Under the belly of a racing quadcopter, four arms meet at the centre. A deck lies on top of them; this part closes the joint from below, so that the arms are held between the two.

Requirements, in mm from the craft's centre, x forward, y left:
- M3 screws pass up through it into the deck at (±23, ±14), (±6.5, ±15) and (±15.25, ±15.25).
- At full thrust an arm's root pushes down on it with about 110 N beside the screw at (±6.5, ±15).
- The ground is 5 mm below the arms' underside. Nothing, screw heads included, may come nearer to it than 1.5 mm.
- A key must reach screws with 5.7 mm heads at (±32, ±13.5) from below.
- It scrapes over grass and concrete, and 500 are needed a year.

With 5 mm to the ground and 1.5 mm to keep free, plate and screw heads together have 3.5 mm. Button heads would use up half of that, so I sink the heads flush in a 3 mm plate and keep 2 mm of clearance. The 6.72 mm countersinks go 1.76 mm deep and leave 1.24 mm of straight hole. A 2 mm plate would leave a knife edge of 0.24 mm for the 110 N to pull through.

Phenolic laminate, routed and countersunk from one side, suits a flat part at this volume. The outline, about 57 x 41 mm, follows the screws and keeps at least 1.1 mm of land between countersinks and about 1.3 mm to the edge. Its rounded corners stop at x = 28.3, so the screw heads at x = 32 stay open to a key. The ends curve inward between the corners, and a 14 mm hole lies in the centre.

The part in FreeCAD (millimetres):

```python
"""Brace plate. Its countersunk face, here on top, looks at the ground and keeps 2 mm clear of it."""

import math

import FreeCAD as App
import Part
from FreeCAD import Vector

M3_CLEAR = 3.2
SINK_D = 6.72
BRACE_T = 3
STACK = 30.5  # standard 30.5 x 30.5 stack
ARM_BOLTS = [(23, 14), (6.5, 15)]
BRACE_SIDE = [(0, 17.5, 4), (8, 20.5, 6), (22, 20.5, 6), (29, 15.5, 4), (24, 0, 8)]
CENTRE_HOLE = 14
CORNERS = [(-1, -1), (1, -1), (1, 1), (-1, 1)]  # the signs of x and y in the four quarters


def four(x, y):
    return [(sx * x, sy * y) for sx, sy in CORNERS]


def outline(corners):
    """A face through corners (x, y, radius)."""
    points = [Vector(x, y, 0) for x, y, r in corners]
    arcs = []
    for i, (x, y, r) in enumerate(corners):
        p = points[i]
        to_last = (points[i - 1] - p).normalize()
        to_next = (points[(i + 1) % len(points)] - p).normalize()
        half = to_last.getAngle(to_next) / 2
        inward = (to_last + to_next).normalize()
        setback = r / math.tan(half)
        arcs.append((p + to_last * setback, p + inward * (r / math.sin(half) - r), p + to_next * setback))
    edges = []
    for i, (start, middle, end) in enumerate(arcs):
        edges.append(Part.Arc(start, middle, end).toShape())
        edges.append(Part.LineSegment(end, arcs[(i + 1) % len(arcs)][0]).toShape())
    return Part.Face(Part.Wire(edges))


def both_sides(side):
    """The corners of the left side, followed by their twins on the right."""
    return side + [(x, -y, r) for x, y, r in reversed(side) if y]


def both_ends(quarter):
    """The corners of the front left quarter from the waist forward, with their twins behind."""
    return [(-x, y, r) for x, y, r in reversed(quarter) if x] + quarter


def countersunk_hole(x, y):
    hole = Part.makeCylinder(M3_CLEAR / 2, BRACE_T, Vector(x, y, 0))
    sink_depth = (SINK_D - M3_CLEAR) / 2  # 90 degree countersink
    sink = Part.makeCone(M3_CLEAR / 2, SINK_D / 2, sink_depth, Vector(x, y, BRACE_T - sink_depth))
    return hole.fuse(sink)


STACK_HOLES = four(STACK / 2, STACK / 2)
BOLT_HOLES = [p for bolt in ARM_BOLTS for p in four(*bolt)]

plate = outline(both_sides(both_ends(BRACE_SIDE))).extrude(Vector(0, 0, BRACE_T))
for x, y in STACK_HOLES + BOLT_HOLES:
    plate = plate.cut(countersunk_hole(x, y))
plate = plate.cut(Part.makeCylinder(CENTRE_HOLE / 2, BRACE_T))

result = plate.removeSplitter()
Part.show(result)
```
